- It closes the open side of a robot's forearm, over two motors and their cables.
- Datum: the forearm's seat face, y = 0, outwards positive; x = 0 at the front end wall, rearwards positive; z from mid-height.
- Seat: a rim 371 mm long and 148 mm high, open towards the end wall, under a rubber gasket of 0.5 mm.
- Eight M4 threads at x = 19, 138, 253 and 351, z = ±68.
- The end wall stands 45 mm out from the seat, and its outer corners have a radius of 30 mm. The cover's front edge meets it on a foam strip 2 mm thick, to be squeezed by 0.6 mm.
- The motors reach 20 mm out of the seat. Their cables leave at the rear ends and lie deeper in the forearm, not over them.
- Nothing may stand out beyond the end wall, as the arm enters machines.
- Coolant jets and swarf; IP67. Taken off for repairs.
- 3,000 a year.

The cover is a shallow dish with soft corners and eight screw points. At 3,000 a year a pressure die casting in A380 gives all of that in one shot, with walls of 3 mm that thin to 1.5 mm behind the screw heads.

It is 37 mm deep. That leaves about 14 mm free over the motors, where no cable has to pass, and keeps it some 7 mm behind the end wall's edge. The sides lean 2° so that the casting leaves the die.

The front end cannot lean, because it has to press evenly on the foam. A slide in the die forms it square, and it stops 1.4 mm from the wall, which squeezes the strip by the 0.6 mm asked.

The screws stand close to the edge, in bosses that merge with the flanks. Each head bears 8 mm above the gasket in a recess that opens sideways, so no head stands proud. The widest gap between screws is 136 mm, along the rear edge. Whether the rim holds the gasket tight over that gap has to be shown by the IP67 test. The coolant jets need a test of their own, on the gasket and the foam, as IP67 covers only dust and immersion.

The part in CadQuery (millimetres):

```python
"""Side cover, drawn in the forearm's own frame.

x runs forwards, and the end wall's face is at x = 653. Outwards is -y: the cover's underside
is drawn at y = -78, the height of the seat, and the gasket lifts it by 0.5. z is from mid-height.
"""

import math
import cadquery as cq

CLEARANCE = {3: 3.4, 4: 4.5, 5: 5.5, 6: 6.6, 8: 9, 10: 11, 12: 13.5, 16: 18}
COUNTERBORE = {3: 6.5, 4: 8, 5: 10, 6: 11, 8: 14.5, 10: 19, 12: 20, 16: 32}  # M10 and M16 take a washer
FOREARM_REAR = 282
FOREARM_END = 665
FOREARM_HEIGHT = 148
END_WALL = 12
SIDE_SEAT = cq.Plane.named("XZ", origin=(0, -78, 0))
SIDE_COVER_DEPTH, SIDE_COVER_EDGE, SIDE_COVER_WALL = 37, 26, 3
SIDE_BOLT_SIZE = 4
SIDE_BOLT_GRIP = 8  # grip: from the joint face to under the head
SIDE_BOLT_SPOTS = [(x, z) for z in (68, -68) for x in (302, 400, 515, 634)]
FOAM = 2
FOAM_SQUEEZE = 0.6
SIDE_COVER_END = FOREARM_END - END_WALL - FOAM + FOAM_SQUEEZE


def bolt_blocks(width, height, corner, shift, start, end, taper):
    """A rounded block at each bolt, shifted towards the cover's nearer long edge."""
    spots = [(x, z + math.copysign(shift, z)) for x, z in SIDE_BOLT_SPOTS]
    plan = cq.Sketch().push(spots).rect(width, height).reset().vertices().fillet(corner).reset()
    return cq.Workplane(SIDE_SEAT).workplane(offset=start).placeSketch(plan).extrude(end - start, taper=taper)


def side_cover_dish(wall=0):
    """The dish, running on past the cover's end."""
    rear, front = FOREARM_REAR + wall, FOREARM_END
    return (
        cq.Workplane(SIDE_SEAT)
        .center((rear + front) / 2, 0)
        .rect(front - rear, FOREARM_HEIGHT - 2 * wall)
        .extrude(SIDE_COVER_DEPTH - wall, taper=2)
        .faces("<Y").edges("|X").fillet(SIDE_COVER_EDGE - wall)
        .faces("<X").edges("not >Y").fillet(14 - wall)
    )


def side_cover_room():
    """The cover's inside, open toward the end wall, less its screw bosses."""
    bosses = bolt_blocks(13, 20, 6, 4.5, 0, SIDE_COVER_DEPTH, taper=-1.5)
    return side_cover_dish(SIDE_COVER_WALL).cut(bosses)


def side_cover_holes():
    head = COUNTERBORE[SIDE_BOLT_SIZE]
    return bolt_blocks(head, 2 * head, head / 2 - 0.1, head / 2, SIDE_BOLT_GRIP, SIDE_COVER_DEPTH, taper=-2)


clearance_holes = (
    cq.Workplane(SIDE_SEAT)
    .pushPoints(SIDE_BOLT_SPOTS)
    .circle(CLEARANCE[SIDE_BOLT_SIZE] / 2)
    .extrude(SIDE_BOLT_GRIP)
)
beyond_end = cq.Workplane("YZ", origin=(SIDE_COVER_END, 0, 0)).rect(400, 400).extrude(50)

cover = (
    side_cover_dish()
    .cut(beyond_end)
    .cut(side_cover_room())
    .cut(side_cover_holes())
    .cut(clearance_holes)
)

result = cover
```
